Under a drone's battery box a sprung bolt rises behind the pack, beside the power socket. This part guides the one and holds the other. Datum: pack's tail face, middle line, box's underside; x aft, z up, mm.

- Bolt: x -3 to 26, y ±9, reaching z -18; moves 6.5 down. A thumb presses it from above and needs room at the sides.
- Spring: 7 outside, 0.6 wire, lower end at (11.5, 0, -25.5).
- A 3 mm pin leaves the bolt toward +y at x 5, z -3. It moves with the bolt and must stop it at the bottom.
- Socket: 20 x 30 x 15, mouth facing aft at (-1.5, 32, -14). Its 33 x 18 cap lies ahead, against a wall at x -32.
- M3 screws through the box floor: (-14.5, ±23).
- A skid below: z -27 at x -21.5, falling 21° aft.
- The pack pushes the bolt aft with 58 N.
- 50 a year.

A deep guide, a side slot and a socket sleeve in one piece would be awkward to mill, so it is printed in PA12.

The bolt runs in a well with 0.3 mm play a side and walls 3.5 mm thick. The pack pushes about 7 mm above the box's underside, and the bolt is guided for 18 mm below it. The upper edge of the aft wall therefore takes about 58 x 25/18 = 81 N, and that wall keeps its full height. The side walls are cut 4 mm lower, so that a thumb can follow the bolt down.

The pin runs in an upright slot 4.5 mm wide, whose lower end stops it after 6.5 mm. A 5.2 mm stub, 3 high, centres the spring.

The socket slides into a sleeve with 0.3 mm play. Its larger cap is trapped between the sleeve and the wall ahead. Two 4 mm holes, 5.5 deep, take heat-set inserts. The sleeve's roof is only 6.2 mm thick, so at y 23 a hole 6.5 mm deep would break 0.3 mm into the sleeve, where melted plastic can bar the socket. A depth of 5.5 mm leaves 0.7 mm over the sleeve, and still has room for a 4 mm insert and for the screws, which reach 5 mm down.

CAD program (build123d, mm):

```python
"""Latch housing. Guides the latch, and traps the battery socket's cap against the wall ahead of it.

The brief's datum lies at (58.5, 0, -66) here; the axes are the same.
"""

from build123d import *

PIN_D = 3
PLAY = 0.3
INSERT_D = 4
INSERT_HOLE = 5.5  # the screws reach 5 down, and the sleeve's roof is 6.2 thick
WALL = 2.4
LUG_D = 9
LUG_H = 8
BOX_Z = -66
BOX_BEND = 1
STOP_X = -137.5
PAD_Y = 23
FOAM = 10
BUFFER_SQUEEZE = 3
BATTERY = (190, 76, 65)
BATTERY_X = STOP_X - BOX_BEND + FOAM - BUFFER_SQUEEZE
QS8_AT = (57, 32, -80)
QS8_SHROUD = (20, 30, 15)
HOUSING_SCREWS = [(44, side * PAD_Y) for side in (1, -1)]
LATCH = (26, 18)
LATCH_TRAVEL = 6.5
LATCH_LAND = 2
LATCH_FOOT = (3, 18)
LATCH_WALL = 3.5
LATCH_PIN = (5, -69)
THUMB_WAY = 4
LATCH_SPRING = {"wire": 0.6, "outer": 7, "active_coils": 9, "free_length": 28, "fitted_length": 19}  # 4 N shut, 7.5 N pressed
LATCH_X, LATCH_FLOOR_Z = BATTERY_X + BATTERY[0], BOX_Z - LATCH_FOOT[1] - LATCH_TRAVEL - 1
LATCH_SPRING_AT = (LATCH_X + (LATCH[0] - LATCH_FOOT[0]) / 2, 0)


def rod(d, z0, z1, places=((0, 0),), on=Plane.XY):
    """Cylinders between two heights over a plane: bosses when added, holes when subtracted."""
    return [Solid.make_cylinder(d / 2, z1 - z0, Plane(on.from_local_coords((x, y, z0)), on.x_dir, on.z_dir)) for x, y in places]


def slab(x, y, z):
    """A box between two values on each axis."""
    return Solid.make_box(*(abs(b - a) for a, b in (x, y, z)), Plane(origin=(min(x), min(y), min(z))))


def cut(shapes):
    add(shapes, mode=Mode.SUBTRACT)


def plug_section(size, y, z, x0, x1, less=0):
    _, w, h = size
    return slab((x0, x1), (y - w / 2 + less, y + w / 2 - less), (z - h / 2 + less, z + h / 2 - less))


front, back, side = LATCH_X - LATCH_FOOT[0] - PLAY, LATCH_X + LATCH[0] + PLAY, LATCH[1] / 2 + PLAY
(mouth, y, z), (length, width, height), (pin_x, pin_z) = QS8_AT, QS8_SHROUD, LATCH_PIN
with BuildPart() as part:
    add(slab((front - LATCH_WALL, back + LATCH_WALL), (-side - LATCH_WALL, side + LATCH_WALL), (LATCH_FLOOR_Z - WALL, BOX_Z)))
    add(slab((mouth - length, mouth), (-PAD_Y - LUG_D / 2, y), (BOX_Z - LUG_H, BOX_Z)))
    add(slab((mouth - length, mouth), (side, y + width / 2 + PLAY + WALL), (z - height / 2 - PLAY - WALL, BOX_Z)))
    cut(plug_section(QS8_SHROUD, y, z, mouth - length, mouth, -PLAY))
    cut(slab((front, back), (-side, side), (LATCH_FLOOR_Z, BOX_Z)))
    cut(slab((LATCH_X + LATCH_LAND, back - LATCH_WALL), (-side - LATCH_WALL, side + LATCH_WALL), (BOX_Z - THUMB_WAY, BOX_Z)))
    with BuildSketch(Plane.XZ.offset(-side)):
        with Locations((LATCH_X + pin_x, pin_z)):
            SlotOverall(2 * LATCH_TRAVEL + PIN_D, PIN_D + 1.5, rotation=90)
    extrude(amount=-LATCH_WALL, mode=Mode.SUBTRACT)
    add(rod(LATCH_SPRING["outer"] - 2 * LATCH_SPRING["wire"] - 2 * PLAY, LATCH_FLOOR_Z, LATCH_FLOOR_Z + 3, [LATCH_SPRING_AT]))
    cut(rod(INSERT_D, BOX_Z - INSERT_HOLE, BOX_Z, HOUSING_SCREWS))

result = part.part
```
